Fix a welding torch to the side of a robot's bracket so that it goes back to the same place after repair. This is the lower half of the grip; a cap closes it from above.

Let z be the torch's axis, with zero at the shoulder on its body and plus toward the cable; x is up.

- **Torch:** Ø46 from z = −25 to 0 and Ø50 behind. A nut starts at −27. A 4 mm dowel enters it from below at z = −12.5. The nozzle ends at z = −265.
- **Cap:** two M5 × 20 screws at y = ±30.5, z = −12.5, reaching to x = −11.
- **Bracket:** a bar with its side face at y = 10 and its end at x = −30.5. M5 threads at (x, z) = (−37.5, −14) and (−48, 4); 4 mm dowels, 10 mm proud, at (−37.5, 4) and (−48, −14).

Hand force on the torch is 100 N, anywhere up to z = 127. Heat and spatter are normal. Volume: 1,000 a year.

Half the grip and a side lug are milled from one block of 6061, so no joint lies between torch and bracket face. The half bore is Ø46 and 25 mm long, which fills the torch's waist between shoulder and nut. Its face stops 1 mm short of the centre line, leaving a gap so that the cap can pinch.

The lug lies flat on the bar. It is 27 mm thick, with the M5 heads sunk flush. A 100 N push at the torch's rear end makes 100 × 132 mm = 13 Nm there. Two screws at 6 kN hold 2 × 6 × 0.15 × 10.4 = 19 Nm. The same push at the nozzle makes 100 × 260 mm = 26 Nm, which is more than they hold: the lug slips until the dowels stop it. Even alone, these bear 26 Nm / 20.8 mm = 1.25 kN each, or 31 MPa on 4 × 10 mm of aluminium.

The dowels sit on the opposite diagonal, 20.8 mm apart, in 4.03 mm holes that slip off by hand. That play allows about 0.4 mm each way at a wire tip 260 mm away, so the tip should be checked after refitting, and after any hard push on the nozzle. A 4 mm hole through the lower wall takes the dowel that stops the torch turning.

CAD program (CadQuery, mm):

```python
"""Torch clamp."""

import cadquery as cq

PITCH = {2.5: 0.45, 3: 0.5, 4: 0.7, 5: 0.8, 6: 1, 8: 1.25, 10: 1.5, 12: 1.75, 16: 2}
CLEAR = {2.5: 2.9, 3: 3.4, 4: 4.5, 5: 5.5, 6: 6.6, 8: 9}
STRUT_T = 20
CLAMP_L, CLAMP_W, CLAMP_BORE, CLAMP_SLIT, CLAMP_SCREW_Y, CLAMP_DROP, LUG_L = 25, 74, 46, 2, 30.5, 58, 36
LUG_DOWELS, LUG_SCREWS = [(-37.5, 4), (-48, -14)], [(-37.5, -14), (-48, 4)]
LUG_SLIP = 4.03
CLAMP_H = 30
SIDE = cq.Workplane("XZ")


def tap_blind(body, d, points, depth, at):
    """Tapped holes, drilled three pitches deeper."""
    return (
        body.copyWorkplane(at).pushPoints(points).circle((d - PITCH[d]) / 2).cutBlind(-(depth + 3 * PITCH[d]))
        .copyWorkplane(at).pushPoints(points).circle(d / 2).cutBlind(-depth)
    )


CLAMP_SCREWS = [(y, -CLAMP_L / 2) for y in (-CLAMP_SCREW_Y, CLAMP_SCREW_Y)]

half = CLAMP_W / 2
part = (
    cq.Workplane("XY")
    .polyline([(-CLAMP_SLIT / 2, -half), (-CLAMP_SLIT / 2, half), (-CLAMP_H, half), (-CLAMP_H, 10 - half), (10 - CLAMP_H, -half)])
    .close()
    .extrude(-CLAMP_L)
    .cut(cq.Workplane("XY").circle(CLAMP_BORE / 2).extrude(-CLAMP_L))
)
lug = (
    cq.Workplane("XY")
    .box(CLAMP_DROP - CLAMP_H, half - STRUT_T / 2, LUG_L, centered=False)
    .translate((-CLAMP_DROP, STRUT_T / 2, -CLAMP_L))
)
part = part.union(lug)
part = tap_blind(part, 5, CLAMP_SCREWS, 13, cq.Workplane("YZ"))
part = (
    part.copyWorkplane(SIDE).pushPoints(LUG_SCREWS).circle(CLEAR[5] / 2).cutBlind(-half)
    .copyWorkplane(cq.Workplane("XZ", origin=(0, half, 0))).pushPoints(LUG_SCREWS).circle(9 / 2).cutBlind(5)
    .copyWorkplane(SIDE).pushPoints(LUG_DOWELS).circle(LUG_SLIP / 2).cutBlind(-half)
    .copyWorkplane(cq.Workplane("YZ", origin=(-CLAMP_H, 0, -CLAMP_L / 2)))
    .circle(4 / 2)
    .cutBlind(CLAMP_H - CLAMP_BORE / 2 + 1)
)

result = part
```
